An angle gauge on a woodworking machine has a half-round scale plate that swivels. A fixed pointer shows the angle.

- Datum: the centre of an M5 screw, on top of a steel block 21 mm high. The block is 16 mm wide and ends 15 mm from the screw on the scale's side.
- The scale plate turns about a point 94 mm from the datum. Its top is 17 mm below the datum, and its edge has a radius of 75 mm.
- Marks every 2.5 degrees lie between radii of 67 and 73 mm; those every 15 degrees reach in to 62 mm.
- The plate must swing under the pointer without touching it.
- It must be easy to see against dark metal, and safe for fingers.
- No load but a careless hand; wood dust.
- Yearly need: 300.

The scale lies 17 mm lower than the pointer's seat, so the pointer has to step down to keep reading errors small. A strip of 1 mm DC01, laser-cut and bent once, does that.

It is 12 mm wide under the screw, with a 5.5 mm hole. The bend starts just over 16 mm from the screw, clear of the block's end at 15 mm, so the strip lies flat. From there it slopes down at 48 degrees and ends about 2.7 mm above the scale, 64 mm from the swivel's centre. That gap lets the plate swing freely and leaves room for a knock.

The end narrows to about 3.5 mm and not to a point, which is kinder to fingers. The price is that the nose covers about three short marks, so the operator reads the angle from the marks on either side.

The strip is tumbled and then powder coated red, to show against the dark plate.

CAD program (CadQuery, mm):

```python
"""Gauge pointer."""

import math

import cadquery as cq

BLOCK_H = 21


def bent(points, t):
    """The section of a sheet whose middle runs through the points, bent at a radius of one thickness."""
    (y0, z0), (y1, z1), (y2, z2) = points
    angle = math.atan2(z1 - z2, y2 - y1)
    yc = y1 - 1.5 * t * math.tan(angle / 2)
    zc = z1 - 1.5 * t

    def on_bend(r, a):
        return (yc + r * math.sin(a), zc + r * math.cos(a))

    dy, dz = t / 2 * math.sin(angle), t / 2 * math.cos(angle)
    return (
        cq.Workplane("YZ")
        .moveTo(y0, z0 + t / 2)
        .lineTo(yc, z1 + t / 2)
        .threePointArc(on_bend(2 * t, angle / 2), on_bend(2 * t, angle))
        .lineTo(y2 + dy, z2 + dz)
        .lineTo(y2 - dy, z2 - dz)
        .lineTo(*on_bend(t, angle))
        .threePointArc(on_bend(t, angle / 2), (yc, z1 - t / 2))
        .lineTo(y0, z0 - t / 2)
        .close()
    )


outline = (
    cq.Workplane("XY")
    .polyline([(-6, -8), (6, -8), (6, 18), (1.5, 31), (-1.5, 31), (-6, 18)])
    .close()
    .extrude(BLOCK_H, both=True)
    .edges("|Z")
    .edges("<Y")
    .fillet(2)
    .cut(cq.Workplane("XY").circle(5.5 / 2).extrude(BLOCK_H, both=True))
)

pointer = (
    bent([(-8, 0.5), (17, 0.5), (30, -14)], 1)
    .extrude(6, both=True)
    .intersect(outline)
)

result = pointer
```
